Twelve a year are needed of a part that brings a robot joint's output angle to an encoder at the back of its gearbox. It passes through the gearbox's hollow input shaft, which spins round it.

Distances run from the inner face of the output disc toward the encoder.

1. The output disc has a central through bore 5.98 mm in diameter and 13.7 mm deep. The part must turn with the disc without slip.
2. The hollow shaft's bore is 10 mm. A plain bush with an 8 mm bore sits in it from 108.3 to 116.3 mm and turns at up to 1200 rpm.
3. The encoder board's face is at 129.3 mm.
4. The part carries a disc magnet 6 mm in diameter and 2.5 mm thick on the axis, 2 to 3 mm from the board. Its field must not be shorted.
5. The only load is the bush's drag.

A long, thin part that must be straight, hold a magnet and run in a bush is best turned from bar. I choose 304 stainless: it is practically non-magnetic, so the magnet can sit directly in it, and it does not rust in the bush.

The body is 7.938 mm in diameter. That gives 0.06 mm of play in the bush and about 1 mm a side in the hollow shaft. Without the bush the free end would be guided only by the disc, more than 120 mm away.

A 6 mm spigot, 8 mm long, is pressed into the disc with 0.02 mm of interference, up to a shoulder that sets the depth. From shoulder to magnet end is 126.8 mm, which leaves 2.5 mm to the board. A pocket 6.1 mm in diameter and 2.5 mm deep centres the magnet flush with the end; glue holds it there, as it has 0.1 mm of play.

The model, in CadQuery:

```python
"""Large encoder rod. z = 0 is its magnet end; z runs toward the output disc, whose inner face is at z = 126.8."""

import cadquery as cq

LEAD_IN = 0.5
MAGNET_H = 2.5
MAGNET_SEAT = 6.1
AIR = 2.5
POCKET_DEEP = 9
ROD_D = 7.938
ROD_SPIGOT = 6
ROD_SPIGOT_L = 8
PILOT = 1.7

# The large gear. back: the case's height; lift: a plate under its flange; rise: seat to output face.
BACK = 109
LIFT = 0
RISE = 31
ROD_L = LIFT + RISE - PILOT + BACK - POCKET_DEEP - AIR

rod = (
    cq.Workplane("XY")
    .circle(ROD_D / 2)
    .extrude(ROD_L)
    .faces("<Z")
    .edges()
    .chamfer(0.3)
    .faces(">Z")
    .workplane()
    .circle(ROD_SPIGOT / 2)
    .extrude(ROD_SPIGOT_L)
    .faces(">Z")
    .edges()
    .chamfer(LEAD_IN)
    .faces("<Z")
    .workplane()
    .hole(MAGNET_SEAT, MAGNET_H)
)

result = rod
```
